Front of a camera head that tilts about x, 6.5° down to 38.5° up, inside a ball of 69.5 mm inner radius. Origin on the tilt axis; the lens looks along -y.

- From 5° down to 35° up, fills a window 52.6 mm wide, -12.7° to 68.5° elevation.
- Clears a floor at z -58, wheel housings at x ±23.4 and, between these, a motor housing with its front at y -24.
- Lens ring: 14.1 mm, shoulder 16.8 mm at y -66.9.
- Lamp and motion sensor: 9.9 mm at x ±16, flanges 11.7 mm, fronts at y -60.9.
- Microphone seal: 6 mm, y -63.4, z 13.8.
- Laser: 6 mm, front at y -57.5, z 28.8.
- Infrared lamps behind the face at x ±6.5, z 17.5.
- Screws, 2.2 mm, at (x, z): circuit board, y -60, (9.5, 11.5) and (-9.5, -11.5); camera board, y -44, 2.4 mm holes on a 34 mm square; rear housing, y -41.2, (±15, 40.5) and (±15, -29.8).
- 50,000 yearly.

The infrared lamps sit behind the face, so I choose black polycarbonate that passes infrared. They need no openings, and the front stays plain. It is moulded in a polished tool with a straight pull along the lens axis.

The outside is a sphere of 68.5 mm radius, 1 mm clear of the ball, with a 1.8 mm wall. It is 60 mm wide, enough to hide its edges behind the window, and narrows to 46 mm at the bottom to pass between the wheel housings. A full sphere would strike the floor, so the chin is cut flat 57.4 mm from the axis.

All seats and bosses lie on the back, so one piece sets lens, lamps, sensor and laser to each other. The camera board gets two screws on one diagonal and two locating pins on the other. Solid posts under the pins, 3.8 mm thick where they meet the 1.8 mm wall, would leave sink marks on the polished front. Each post and its pin are therefore one cross of two ribs, 0.7 mm thick at the board and 1.1 mm at the root. Where it enters the board's 2.4 mm hole, the cross steps in to 2.2 mm, measured over its corners. A round pin on the cross would overhang the gaps between the ribs and lock the part in the tool. The screw bosses, with walls up to 1.8 mm thick at the root, would leave marks too. Each therefore has a groove 0.5 mm deep in the wall round its root, and a pilot that runs 0.5 mm into the wall.

Polycarbonate cracks under lasting hoop stress. The pilots are therefore 1.87 mm for a 2.2 mm screw.

CAD program (CadQuery, mm):

```python
"""Face shell."""

import math
import cadquery as cq

BALL_R = 71.5
DRAFT = 0.6
PILOT_H = 0.8
TILT_DOWN = -6.5
STOP_BEYOND = 0.5
HEAD_R, FACE_WALL = 68.5, 1.8
FACE_TOP_Y = -15.0
FACE_EDGE = [(30.0, -39.6), (25.7, -43.5), (23.9, -46.1), (23.1, -48.6)]  # x, z: it narrows to pass between the wheel wells
FACE_GATE_Y = FACE_TOP_Y - 0.4
CHIN_DEPTH, CHIN_END_Y = 57.4, -31.8
BEZEL_D = 14.2
LAMP_D = 10.0
LAMP_X = 16.0
PINHOLE_D, PINHOLE_Z, LASER_HOLE_D, LASER_Z = 1.2, 13.8, 4.8, 28.8
LASER_D = 6.0
LASER_SEAT_Y = -57.5
FACE_BOARD_Y = -60.0
FLANGE_T = 0.9
BEZEL_SEAT_Y = -66.9
BEZEL_SLEEVE_D = 16.8
BOOT_D = 6.0
BOOT_SEAT_Y = -63.4
DUCT_D = 2.8
DUCT_END_Y = -66.0
FACE_BOARD_SCREWS = [(9.5, 11.5), (-9.5, -11.5)]
CAMERA_Y = -44.0
CAMERA_HOLES = 34.0
CAMERA_SCREWS = [(s * CAMERA_HOLES / 2, -s * CAMERA_HOLES / 2) for s in (1, -1)]
CAMERA_PINS = [(x, -z) for x, z in CAMERA_SCREWS]
CARRIER_MOUTH_Y = -42.0
CARRIER_SCREWS = [(s * 15.0, z) for z in (40.5, -29.8) for s in (1, -1)]
SMALL = 2.2
SMALL_BOSS = 4.8
FACE_PILOT = 0.85 * SMALL  # wider in polycarbonate, which cracks under lasting hoop stress
GROOVE_D, GROOVE_DEPTH = 7.0, 0.5  # in the wall round each screw boss, against sink marks
X = cq.Vector(1, 0, 0)
Y = cq.Vector(0, 1, 0)
SIDES = (1, -1)


def sin(degrees):
    return math.sin(math.radians(degrees))


def cos(degrees):
    return math.cos(math.radians(degrees))


def tan(degrees):
    return math.tan(math.radians(degrees))


def depth_at(radius, a, b=0.0):
    """The third coordinate of a point on a sphere round the ball's centre."""
    return math.sqrt(radius**2 - a**2 - b**2)


def peg(tip, way, length, d, draft=DRAFT):
    """A round boss or hole, d across at its tip, that widens by the draft along way."""
    if draft:
        solid = cq.Solid.makeCone(d / 2, d / 2 + length * tan(draft), length, cq.Vector(tip), way)
    else:
        solid = cq.Solid.makeCylinder(d / 2, length, cq.Vector(tip), way)
    return cq.Workplane(obj=solid)


def pilot(mouth, way, depth, d):
    """The cored hole for a thread-forming screw, d across where the thread bites, with its lead-in."""
    mouth = cq.Vector(mouth)
    core = peg(mouth + way * depth, way * -1, depth, d - 2 * (depth - 3) * tan(DRAFT))
    return core.union(peg(mouth + way * 0.4, way * -1, 0.4, d - 0.1, 45))


def slab(tip, way, length, w, h):
    """A rib, w (along x) by h at its tip, that widens by the draft along way."""
    grow = length * tan(DRAFT)
    root = cq.Plane(cq.Vector(tip) + way * length, xDir=X, normal=way * -1)
    return cq.Workplane(root).rect(w + 2 * grow, h + 2 * grow).extrude(length, taper=DRAFT)


def head_ball(wall):
    """The head's sphere, flattened at the chin, which lies level over the floor when the head is on its lower stop."""
    chin = cq.Vector(0, sin(TILT_DOWN - STOP_BEYOND), -cos(TILT_DOWN - STOP_BEYOND))
    floor = cq.Plane(chin * (CHIN_DEPTH - wall), xDir=X, normal=chin * -1)
    return (
        cq.Workplane("XY")
        .sphere(HEAD_R - wall)
        .rotate((0, 0, 0), (0, 0, 1), 90)
        .intersect(cq.Workplane(floor).rect(200, 200).extrude(200))
    )


def face_back():
    """The plane in which the face ends, from its top edge to its chin."""
    top = cq.Vector(0, FACE_TOP_Y, depth_at(HEAD_R, FACE_TOP_Y))
    chin = cq.Vector(0, CHIN_END_Y, -CHIN_DEPTH + 4)
    return cq.Plane(top, xDir=X, normal=(top - chin).cross(X))


seat_y = FACE_BOARD_Y - FLANGE_T
bosses = (
    [(x, FACE_BOARD_Y, z) for x, z in FACE_BOARD_SCREWS]
    + [(x, CAMERA_Y, z) for x, z in CAMERA_SCREWS]
    + [(x, CARRIER_MOUTH_Y + PILOT_H, z) for x, z in CARRIER_SCREWS]
)

# seats and bosses
back = peg((0, BOOT_SEAT_Y, PINHOLE_Z), Y * -1, 5, BOOT_D)
for s in SIDES:
    back = back.union(peg((s * LAMP_X, seat_y, 0), Y * -1, 10, LAMP_D + 2.3))
back = back.union(peg((0, LASER_SEAT_Y + 7, LASER_Z), Y * -1, 15, LASER_D + 2.4))
for at in bosses:
    back = back.union(peg(at, Y * -1, 22, SMALL_BOSS))
for x, z in CAMERA_PINS:
    # a cross of two thin ribs, which steps in where it enters the board
    for tip_y, length, w, t in ((CAMERA_Y, 22, 4.0, 0.7), (CAMERA_Y + 2.2, 2.5, 2.1, 0.6)):
        back = back.union(slab((x, tip_y, z), Y * -1, length, w, t))
        back = back.union(slab((x, tip_y, z), Y * -1, length, t, w))
back = back.intersect(head_ball(FACE_WALL / 2))

# the bosses fill their middles again
groove_ball = head_ball(FACE_WALL - GROOVE_DEPTH)
grooves = [peg((x, -HEAD_R, z), Y, 25, GROOVE_D).intersect(groove_ball) for x, _, z in bosses]

edge = [(FACE_EDGE[0][0], BALL_R), *FACE_EDGE, (FACE_EDGE[-1][0], -BALL_R)]
face = (
    head_ball(0)
    .cut(head_ball(FACE_WALL))
    .intersect(cq.Workplane(face_back()).rect(300, 300).extrude(-200))
    .intersect(
        cq.Workplane("XZ", origin=(0, -10, 0))
        .polyline([*[(-x, z) for x, z in edge], *edge[::-1]])
        .close()
        .extrude(60, taper=DRAFT)
    )
    # a land for the gate
    .intersect(cq.Workplane("XZ", origin=(0, FACE_GATE_Y, 0)).rect(200, 200).extrude(100))
)
for groove in grooves:
    face = face.cut(groove)
face = face.union(back)

for x, d in ((0, BEZEL_D), (LAMP_X, LAMP_D), (-LAMP_X, LAMP_D)):
    face = face.cut(peg((x, -HEAD_R - 1, 0), Y, HEAD_R + 1 + seat_y, d))
face = (
    face.cut(peg((0, BEZEL_SEAT_Y, 0), Y, 2, BEZEL_SLEEVE_D + 0.3))
    .cut(peg((0, -HEAD_R, PINHOLE_Z), Y, HEAD_R + BOOT_SEAT_Y, PINHOLE_D, 0))
    .cut(peg((0, DUCT_END_Y, PINHOLE_Z), Y, BOOT_SEAT_Y - DUCT_END_Y, DUCT_D))
    .cut(peg((0, -HEAD_R + 3, LASER_Z), Y, HEAD_R - 3 + LASER_SEAT_Y, LASER_HOLE_D))
    .cut(peg((0, LASER_SEAT_Y, LASER_Z), Y, 8, LASER_D + 0.08))
)
for x, y, z in bosses:
    depth = y + depth_at(HEAD_R - FACE_WALL, x, z) + GROOVE_DEPTH
    face = face.cut(pilot((x, y, z), Y * -1, depth, FACE_PILOT))

result = face
```
